A lifting arm over a wok needs its left side closed at the hinge end against steam and spray. From the hinge axis, forward negative and up positive, the aluminium root block behind the plate runs from -55 to +39 mm and from -38 to +75 mm, with 36 mm radii at the rear. Its face lies 3 mm inside the arm's outer side. A 50 mm shaft hub passes through at the axis and turns with the arm. M3 threads wait at (-45, 3), (-43, 61) and (17, 55). Ahead of the block, the beam's top is at +21, and the cover's sloping edge runs from (-126, 21) to (-55.5, 75.5). It carries no working load; 300 a year.

With no load to carry, this is a flush closing plate, and 3 mm fills the step to the arm's side. I cut it by laser from aluminium 6061 like the block behind it.

The outline follows the block, then runs forward in a wedge over the beam. That closes the triangle under the cover's sloping edge and leaves a seam of about 0.8 mm for sealant.

The hub hole is 50.6 mm, a gap of 0.3 mm all round, which is enough because hub and plate turn together. Three countersunk M3 screws leave nothing standing proud; their heads take less than 2 mm of the thickness.

CAD program (FreeCAD, mm):

```python
"""Arm left plate. The origin lies in the arm's middle plane, 335 mm ahead of the hinge axis and 17 mm below it; y runs to the rear and z up."""

import FreeCAD as App
import Part
from FreeCAD import Vector

PLATE = 3
CLEAR = {3: 3.4, 4: 4.5, 5: 5.5, 6: 6.6, 8: 9}
PX = Vector(1, 0, 0)
WOK_Y = 350
HUB_D = 50
ARM_Z = 1158
ARM_R = 45
BEAM_H = 38
BEAM_L = 280
LIFT_Y = 685
LIFT_Z = 1175
HINGE = (LIFT_Y - WOK_Y, LIFT_Z - ARM_Z)
ROOT = [(BEAM_L, 0), (292, 0, 12), (308, -21, 15), (374, -21, 36), (374, 92, 36), (BEAM_L, 92)]
CHEEK_SCREWS = [(290, 20), (292, 78), (352, 72)]
COVER_SLANT = 210


def prism(low, high, corners):
    """Extrudes corners (y, z), or (y, z, radius) where they are rounded, between two levels along x."""
    points = [Vector(low, corner[0], corner[1]) for corner in corners]
    solid = Part.Face(Part.makePolygon(points + points[:1])).extrude(PX * (high - low))
    for y, z, *radius in corners:
        if radius:
            middle = Vector((low + high) / 2, y, z)
            edges = [e for e in solid.Edges if e.CenterOfMass.distanceToPoint(middle) < 0.01]
            solid = solid.makeFillet(radius[0], edges)
    return solid


def holes(low, high, spots, diameter):
    return [Part.makeCylinder(diameter / 2, high - low, Vector(low, y, z), PX) for y, z in spots]


def countersunk(level, spots, size, depth):
    """Screw holes that run along x from their countersunk mouths."""
    r = CLEAR[size] / 2
    sunk = 2.24 * size  # ISO 10642
    mouths = [Part.makeCone(sunk / 2, r, sunk / 2 - r, Vector(level, y, z), PX) for y, z in spots]
    return holes(level, level + depth, spots, CLEAR[size]) + mouths


PLATE_NOSE = [(COVER_SLANT + 3, BEAM_H + 2), (COVER_SLANT + 3, BEAM_H)]

plate = prism(-ARM_R, -ARM_R + PLATE, [*ROOT, *PLATE_NOSE, (BEAM_L, BEAM_H)])
for tool in countersunk(-ARM_R, CHEEK_SCREWS, 3, PLATE):
    plate = plate.cut(tool)
for tool in holes(-ARM_R, -ARM_R + PLATE, [HINGE], HUB_D + 0.6):
    plate = plate.cut(tool)

result = plate
Part.show(result)
```
